- Joins the leg's pyramid connector to the main spring of a prosthetic foot.
- Datum: leg axis x = 0, toes −x; z = 0 on the spring's clamped top face.
- Spring: level from x = −2 to 23; ahead it curves down on a 50 mm radius to 24.5° and must be free to bend from about x = −20. One M8 screw at x = 0 passes up into the pyramid; two M6 at x = 11, y = ±8 reach 9 mm above z = 0.
- Pyramid piece: collar 20.5 mm across, seated at z = 14.8; below it a 13.9 mm square spigot, 10 mm long. The M8 screw pulls it down with 15.6 kN.
- Leg receiver rides on a dome: radius 25 mm, centre z = −5, 40 mm across at its foot.
- A rubber buffer under the front has two 4.4 mm pegs at y = ±12, tilted 20° with the front slope, crossing x = −30.7, z = −7.3.
- Bending 147 N m at each step, 371 N m once. At most 100 g; outdoors; 1,500 a year.

At 100 g the choice is aluminium; steel in this shape would weigh over 200 g. The 7075 grade is milled from flat bar in three set-ups and anodised.

The dome and its 10 mm deck sit directly over the clamp. The collar seats in a counterbore 3 mm deep, so the M8 screw's pull goes into the dome and not into the 4.3 mm floor under the square pocket. The pocket is 14 mm square and 13.5 mm deep, so the spigot never bottoms.

The M6 holes are blind and end under the dome, which keeps its surface whole. Nine millimetres of engagement is 1.5 diameters, suited to aluminium threads.

Ahead of the seat a tongue slopes down at 20°. From x = −22 its underside turns away to 10°, which frees the spring and makes room for the buffer. Two scallops take mass out of the tongue and leave a rib between them. The 4.5 mm holes take the buffer's pegs.

CAD program (CadQuery, mm):

```python
"""Ankle adapter.

The keel is the foot's main spring. Its clamped top face, z = 0 in the brief, lies at z = KEEL_Z = 57 here.
"""

import math
import cadquery as cq

DECK_Z, ADAPTER_W, ADAPTER_BACK_R, ADAPTER_FRONT_X, TONGUE_CORNER_R = 67, 40, 23, -41.5, 4
DOME_R, DOME_FOOT_R, DOME_BLEND = 25, 20, 2  # the sphere that a four-screw pyramid receiver rides on
COLLAR_D = 20.5
COLLAR_SINK, COLLAR_PLAY = 3, 0.2  # the collar runs on down into the dome, and is bonded in a counterbore, on whose floor it seats
TONGUE_SLOPE = 20
TONGUE_T = 11
HOLE_X, HOLE_Z, HOLE_Y = -34.5, 60, 12  # the two front holes, where they meet the scallops' floor
HOLE_D, HOLE_MOUTH = 4.5, 6
SCALLOP_R, SCALLOP_Y, SCALLOP_AHEAD, SCALLOP_BLEND = 24, 25.5, 4.5, 2  # centres lie this far down the slope from the holes
RIB_KNEE_X = -34.5
RELIEF_X, RELIEF_SLOPE, RELIEF_R = -22, 10, 20  # ahead of this the tongue's underside curves away and leaves the keel free to bend
SCREW_X, SCREW_Y, SCREW_THREAD, SCREW_CORE = 11, 8, 10.5, 12  # two blind M6 holes behind the leg axis
EDGE_BREAK = 0.3
SPIGOT_AF = 14
SPIGOT_R = 3
SPIGOT_H = 13
POCKET_DEPTH = SPIGOT_H + 0.5
SPIGOT_BLEND = 1  # at the spigot's root; a chamfer of this size on the pocket's mouth clears it
DOME_CENTRE_Z = DECK_Z - math.sqrt(DOME_R ** 2 - DOME_FOOT_R ** 2)
DOME_TOP_Z = round(DOME_CENTRE_Z + math.sqrt(DOME_R ** 2 - (COLLAR_D / 2) ** 2), 1)
KEEL_Z = 57
SEAT_R = 50
M6 = 6
M6_CORE = 5
M8_CLEAR = 8.4


def sin(degrees):
    return math.sin(math.radians(degrees))


def cos(degrees):
    return math.cos(math.radians(degrees))


def tan(degrees):
    return math.tan(math.radians(degrees))


def sloped(x, z, degrees):
    """A plane through (x, 0, z) that rises toward the heel."""
    return cq.Plane(origin=(x, 0, z), xDir=(cos(degrees), 0, sin(degrees)), normal=(-sin(degrees), 0, cos(degrees)))


FLOOR = sloped(HOLE_X, HOLE_Z, TONGUE_SLOPE)  # of the scallops
SEAT = FLOOR.toWorldCoords((0, 0, -TONGUE_T))  # the adapter's seat curves down to the slope through this point
SEAT_KNEE_X = SEAT.x + (KEEL_Z - SEAT.z) / tan(TONGUE_SLOPE)
RELIEF_Z = SEAT.z + (RELIEF_X - SEAT.x) * tan(TONGUE_SLOPE)


def below_adapter(half=50):
    """All that lies under the adapter, run on past its ends."""
    toe_x, heel_x = ADAPTER_FRONT_X - 10, ADAPTER_BACK_R + 10
    toe_z = RELIEF_Z + (toe_x - RELIEF_X) * tan(RELIEF_SLOPE)
    return (
        cq.Workplane("XZ")
        .polyline([(toe_x, toe_z), (RELIEF_X, RELIEF_Z), (SEAT_KNEE_X, KEEL_Z), (heel_x, KEEL_Z), (heel_x, -40), (toe_x, -40)])
        .close()
        .extrude(half, both=True)
        .edges(cq.selectors.NearestToPointSelector((RELIEF_X, 0, RELIEF_Z)))
        .fillet(RELIEF_R)
        .edges(cq.selectors.NearestToPointSelector((SEAT_KNEE_X, 0, KEEL_Z)))
        .fillet(SEAT_R)
    )


def adapter_plan(height):
    """The adapter's outline, extruded from z = 0."""
    tongue = (
        cq.Workplane(origin=(ADAPTER_FRONT_X, 0, 0))
        .box(-ADAPTER_FRONT_X, ADAPTER_W, height, centered=(False, True, False))
        .edges("|Z and <X")
        .fillet(TONGUE_CORNER_R)
    )
    return (
        cq.Workplane()
        .circle(ADAPTER_BACK_R)
        .extrude(height)
        .intersect(cq.Workplane().rect(200, ADAPTER_W).extrude(height))
        .union(tongue)
    )


scallop = (
    cq.Workplane(FLOOR)
    .moveTo(-SCALLOP_AHEAD, SCALLOP_Y)
    .circle(SCALLOP_R)
    .extrude(20)
    .faces(cq.selectors.DirectionMinMaxSelector(FLOOR.zDir, False))
    .edges()
    .fillet(SCALLOP_BLEND)
)

# deck and dome, cut to the outline
adapter = (
    cq.Workplane()
    .circle(60)
    .extrude(DECK_Z)
    .union(cq.Workplane(origin=(0, 0, DOME_CENTRE_Z)).sphere(DOME_R))
    .edges("%CIRCLE")
    .edges(cq.selectors.RadiusNthSelector(0))
    .fillet(DOME_BLEND)
    .intersect(adapter_plan(DOME_TOP_Z))
)

# the underside seats on the keel, which is screwed to it at the rear
screws = [(SCREW_X, -SCREW_Y), (SCREW_X, SCREW_Y)]
adapter = (
    adapter.cut(below_adapter())
    .copyWorkplane(cq.Workplane(cq.Plane(origin=(0, 0, KEEL_Z), xDir=(1, 0, 0), normal=(0, 0, -1))))
    .pushPoints(screws)
    .cskHole(M6, M6 + 2 * EDGE_BREAK, 90, SCREW_THREAD)
    .pushPoints(screws)
    .hole(M6_CORE, SCREW_CORE)
)

# two scallops, and the rib between them
rib_top = (
    cq.Workplane(sloped(RIB_KNEE_X, DECK_Z, TONGUE_SLOPE))
    .moveTo(-30, 0)
    .box(30, ADAPTER_W, 10, centered=(False, True, False))
)
adapter = (
    adapter.cut(scallop)
    .cut(scallop.mirror("XZ"))
    .cut(rib_top)
    .copyWorkplane(cq.Workplane(FLOOR))
    .pushPoints([(0, -HOLE_Y), (0, HOLE_Y)])
    .cskHole(HOLE_D, HOLE_MOUTH, 90, 2 * TONGUE_T)
)

# the pyramid's seat
pocket = (
    cq.Workplane(origin=(0, 0, DOME_TOP_Z - POCKET_DEPTH))
    .rect(SPIGOT_AF, SPIGOT_AF)
    .extrude(POCKET_DEPTH)
    .edges("|Z")
    .fillet(SPIGOT_R)
)
mouth_z, reach = DOME_TOP_Z - COLLAR_SINK, SPIGOT_AF / 2 + 1
adapter = (
    adapter.copyWorkplane(cq.Workplane(origin=(0, 0, DOME_TOP_Z)))
    .pushPoints([(0, 0)])
    .cboreHole(M8_CLEAR, COLLAR_D + COLLAR_PLAY, COLLAR_SINK)
    .cut(pocket)
    .edges(cq.selectors.BoxSelector((-reach, -reach, mouth_z - 0.5), (reach, reach, mouth_z + 0.5), boundingbox=True))
    .chamfer(SPIGOT_BLEND)
)

result = adapter
```
